We need the top half of a hand mixer's housing; its front post carries a handle that is open at the rear. Datum: nose face midway between the spindles, x rearward, z up.

- Lower shell: seam z = 48, half width 41.5 at x = 0 (round nose) to 35.5 at x = 152, rebate from 1.2 inside the outer face, 2 deep; screws arrive at z = 56, at (42, ±29.5) and (116, ±26.5).
- Grip: slides on from behind and closes the back of the post, which is open for the leads. Its 6.3 mm bosses reach down to z = 72.2 at (42, 0) and (135, 0); flank keys 9 x 2 sit at z = 103.
- Handle cover: bosses end at z = 120, (-5.5, ±9), screwed from below.
- Speed lever: drum 31 x 8, pivot z = 121.5, sinks 7 mm.
- Ejector guide: 4.2 wide, out to y = 7; the stop beyond it, out to y = 9.5, bears up against the deck's underside at z = 117.5.
- Stator: diameter 54, axis z = 40, x = 44 to 69, to be held down.
- Fan inlet: 30 mm eye, x = 107.5.
- Name panel: notch 54 wide, flaring to 60 at the seam, up to z = 69.5; the panel's tab stands behind the shell up to z = 72.5, its back 4.2 inside the outer face, and needs backing.
- Heel plate: closes the open rear end at x = 152; its two upper tongues, 2.2 thick about z = 75.3, have 3.6 mm holes at (147, ±11) for pegs on this part.

The handle sees 100 N downward at x = 90. 300,000 a year.

The part closes over live leads and carries the hand's load, so it is flame-retardant ABS with 2.5 mm walls, injection moulded. Body and post are one piece, which leaves no joint at the foot of the post.

A lip 1 mm thick and 1.8 mm high drops into the lower shell's rebate with 0.15 mm to spare. Four bosses reach down to z = 56 with 2.4 mm pilots for thread-forming screws.

The grip must slide forward with its bosses already on it, so the deck has a trough 6.4 mm wide, open at the rear. The post has a pocket in each flank for the keys; a slide from the rear forms them.

The deck at the post's top ends near x = 5. It has a slot 8.7 mm wide and about 21 mm long for the drum, open at the rear, and a notch for the ejector's guide. Both flare underneath, so they find their parts as the housing closes. One cross rib, cut to 27.1 mm radius, keeps the stator on its seats. Another forms the upper half of the fan's baffle.

CAD program (CadQuery, mm):

```python
"""Upper shell."""

import math
import cadquery as cq

WALL, DRAFT = 2.5, 1
SEAM, DECK, LENGTH = 48, 79, 152  # heights of the crease and of the body's back; spindles to heel
FRONT_R, REAR_W = 41.5, 35.5  # half widths at the seam
POST_TOP, TAIL_TOP, SHOULDER = (14, 134), (17, 82), 33.5
THROAT = [(36, DECK), (21, 80.5), (10, 85.5), (3.5, 96), (3, 108), (5, 119), (12, 127)]  # edge of the hand's opening
PANEL_W, PANEL_TOP, PANEL_R = 27, 69.5, 9
TOWERS = [(x, s * y) for x, y in ((42, 29.5), (116, 26.5)) for s in (-1, 1)]
TOWER_TOP = 56
SADDLES = [(62.5, -19), (62.5, 19)]
CRADLE_W, CRADLE_FOOT = 44, 59  # the rib that holds the stator on its seats
LIP_H, REBATE = 1.8, 1.2
TOP_DECK, TOP_SCREWS = 117.5, [(-5.5, -9), (-5.5, 9)]
CHANNEL_Z, BACK_SCREWS = 72.2, [(42, 0), (135, 0)]
HEEL_PEGS = [(147, -11), (147, 11)]
TONGUE_Z = (13, 75.3)
BAFFLE_X, BAFFLE_T, BAFFLE_EYE = 107.5, 2.1, 30  # parts the fan's suction from its discharge
BOSS = 6
PILOT = 2.3
CLEAR = 3.2
RIM = 124.5
KEY = (9, 2)
KEY_INSET = 2.45
KEY_PLAY = 0.15
POST_KEY_Z, POST_KEY_X = 103, (7, -1.5)  # height, root and tip
AXIS_Z = 40
MOTOR_X = 24
MOTOR_D = 54
LEVER_R = 15.5
LEVER_W = 8


def cos(degrees):
    return math.cos(math.radians(degrees))


def mix(a, b, t):
    return [p + (q - p) * t for p, q in zip(a, b)]


def peg(d, h, draft=DRAFT):
    """A drafted pin, d across on z = 0; it hangs down if h is negative."""
    tip = d / 2 - abs(h) * math.tan(math.radians(draft))
    return cq.Workplane(obj=cq.Solid.makeCone(d / 2, tip, abs(h), cq.Vector(0, 0, 0), cq.Vector(0, 0, h)))


def rib(x, y, h, draft=DRAFT):
    """A drafted block, x by y on z = 0; it hangs down if h is negative."""
    return cq.Workplane(cq.Plane((0, 0, 0), (1, 0, 0), (0, 0, h))).rect(x, y).extrude(abs(h), taper=draft)


def slab(z0, z1, x0=-100, x1=200, half=100):
    return cq.Workplane("XY").box(x1 - x0, 2 * half, z1 - z0, centered=False).translate((x0, -half, z0))


def aft(x):
    """0 at the spindles, 1 at the heel."""
    return (x / LENGTH) ** 1.3


def seam_width(x):
    return FRONT_R + (REAR_W - FRONT_R) * aft(x)


def flank_width(x, z):
    y, top = mix(POST_TOP, TAIL_TOP, aft(x))
    t = (z - SEAM) / (top - SEAM)
    return (1 - t) ** 2 * seam_width(x) + 2 * t * (1 - t) * SHOULDER + t * t * y


def section(x, poles):
    """A face across x, between the curve of these (y, z) poles and its mirror image."""
    sides = [cq.Edge.makeBezier([cq.Vector(x, s * y, z) for y, z in poles]) for s in (1, -1)]
    ends = [cq.Edge.makeLine(cq.Vector(x, y, z), cq.Vector(x, -y, z)) for y, z in (poles[0], poles[-1])]
    return cq.Face.makeFromWires(cq.Wire.assembleEdges(sides + ends))


def lofted(sections):
    """A loft whose front is closed by half a turn of the first section."""
    poles = sections[0][1]
    cap = (
        cq.Workplane("YZ")
        .moveTo(0, poles[0][1])
        .lineTo(*poles[0])
        .bezier(poles)
        .lineTo(0, poles[-1][1])
        .close()
        .revolve(180, (0, 0, 0), (0, 1, 0))
    )
    loft = cq.Solid.makeLoft([section(x, p).outerWire() for x, p in sections])
    return cq.Workplane(obj=loft).union(cap)


def upper_body(wall=0):
    sections = []
    for x in [0, 5, 12, 22, 36, 55, 80, 105, 130, LENGTH + 2 + wall]:
        y, top = mix(POST_TOP, TAIL_TOP, aft(x))
        poles = [
            (seam_width(x) - wall, SEAM - 0.15 * wall),
            (SHOULDER - wall, (SEAM + top) / 2 - 0.4 * wall),
            (y - 0.85 * wall, top - 0.5 * wall),
        ]
        sections.append((x, poles))
    return lofted(sections)


def opening():
    """The hand's room behind the post and above the deck."""
    return (
        cq.Workplane("XZ")
        .spline(THROAT, tangents=[(-1, 0), (1, 1)])
        .lineTo(THROAT[-1][0], 150)
        .lineTo(190, 150)
        .lineTo(190, DECK)
        .close()
        .extrude(90, both=True)
    )


def seam_plan(inset, z0, z1):
    """The outline of the seam, set in, as a prism."""
    left, right = [[(x, s * (seam_width(x) - inset)) for x in (0, 8, 20, 45, 80, 120, 160)] for s in (1, -1)]
    return (
        cq.Workplane("XY", origin=(0, 0, z0))
        .moveTo(*left[0])
        .threePointArc((inset - FRONT_R, 0), right[0])
        .spline(right)
        .lineTo(*left[-1])
        .spline(left)
        .wire()
        .extrude(z1 - z0)
    )


def panel_outline(gap):
    w, top = PANEL_W + gap, PANEL_TOP + gap
    half = [(w + 3, SEAM - 3), (w + 3, SEAM + 0.8), (w, SEAM + 3), (w - 0.6, top)]
    return (
        cq.Workplane("YZ", origin=(-15, 0, 0))
        .polyline(half + [(-y, z) for y, z in reversed(half)])
        .close()
        .extrude(-30)
        .edges("|X and >Z")
        .fillet(PANEL_R + gap)
        .edges("|X")
        .filter(lambda e: abs(e.Center().z - (SEAM + 3)) < 0.1)
        .fillet(3 - gap)
    )


def lip():
    return seam_plan(REBATE + 0.15, SEAM - LIP_H, SEAM).cut(seam_plan(WALL - 0.15, SEAM - 3, SEAM + 1))


def motor_round(gap):
    return cq.Workplane("YZ", origin=(MOTOR_X, 0, AXIS_Z)).circle(MOTOR_D / 2 + gap).extrude(100)


def baffle_eye():
    return cq.Workplane("YZ", origin=(BAFFLE_X - 5, 0, AXIS_Z)).circle(BAFFLE_EYE / 2).extrude(10)


def window_lead_in():
    """Steers the lever and the ejector's guide into their window as the housing closes."""
    lead_in = rib(2 * LEVER_R - 2, LEVER_W + 3, 1.4, 40).union(rib(7, 7, 1.4, 40).translate((0, 3.5, 0)))
    return lead_in.translate((0, 0, TOP_DECK))


def post_keys(gap=0):
    """Keys on the grip's flanks that slide into the post, or with gap their pockets."""
    (root, tip), y = POST_KEY_X, flank_width(0, POST_KEY_Z)
    lean = math.degrees(math.atan(y - flank_width(0, POST_KEY_Z + 1)))
    key = rib(KEY[0] + 2 * gap, KEY[1] + 2 * gap, root - tip + 2 * gap).rotate((0, 0, 0), (0, 1, 0), -90)
    return [
        key.rotate((0, 0, 0), (1, 0, 0), s * lean).translate((root, s * (y - KEY_INSET / cos(lean)), POST_KEY_Z))
        for s in (-1, 1)
    ]


def channel(grow=0):
    """The trough in the deck that the grip's bosses slide along, or with grow its walls."""
    width = BOSS + 0.4 + 2 * grow
    return (
        cq.Workplane("XY", origin=(BACK_SCREWS[0][0] + 65, 0, CHANNEL_Z - grow))
        .slot2D(130 + width, width)
        .extrude(8 + grow, taper=-3)
    )


room = (
    upper_body(WALL)
    .cut(slab(TOP_DECK, 150))
    .cut(slab(DECK - WALL, 150, THROAT[0][0] - 4))
    .cut(channel(2.2))
)
for x, y in TOWERS:
    room = room.cut(peg(BOSS + 0.6, TOWER_TOP - 82, 0.6).translate((x, y, 82)))
for x, y in HEEL_PEGS:
    room = room.cut(peg(3.5, TONGUE_Z[1] - DECK - 2).translate((x, y, DECK)))
room = room.cut(rib(6.7, 2.2, PANEL_TOP - 104, 0.6).translate((-28.6, 0, 104)))  # backs the panel's tab
baffle = rib(BAFFLE_T, 80, SEAM - 1 - DECK, 0.6).translate((BAFFLE_X, 0, DECK)).cut(baffle_eye())
room = room.cut(baffle)  # the baffle's upper half
cradle = rib(BAFFLE_T, CRADLE_W, CRADLE_FOOT - DECK, 0.6).translate((SADDLES[0][0], 0, DECK)).cut(motor_round(0.1))
room = room.cut(cradle)  # holds the stator down

shell = upper_body().cut(opening()).cut(slab(RIM, 150)).cut(room).union(lip())
for tool in [panel_outline(0.1), channel(), *post_keys(KEY_PLAY)]:
    shell = shell.cut(tool)
cover_seat = (
    cq.Workplane("XY", origin=(10, 0, TOP_DECK + WALL))  # well under the cover
    .slot2D(20 + 31.6, 31.6)
    .extrude(6, taper=-3)
)
shell = shell.cut(cover_seat)
# window for the lever and guide for the ejector
shell = shell.cut(rib(2 * LEVER_R + 0.6, LEVER_W + 1, -10).translate((0, 0, TOP_DECK + WALL + 6)))
shell = shell.cut(rib(4.8, 6.8, -10).translate((0, 4, TOP_DECK + WALL + 6)))
shell = shell.cut(window_lead_in())
for screws, z in ((TOP_SCREWS, TOP_DECK), (BACK_SCREWS, CHANNEL_Z)):
    holes = cq.Workplane("XY", origin=(0, 0, z)).pushPoints(screws).circle(CLEAR / 2).extrude(3, both=True)
    shell = shell.cut(holes)
for x, y in TOWERS:
    shell = shell.cut(peg(PILOT + 0.1, 13, 0.6).translate((x, y, TOWER_TOP)))
shell = shell.cut(slab(0, 150, LENGTH))

result = shell
```
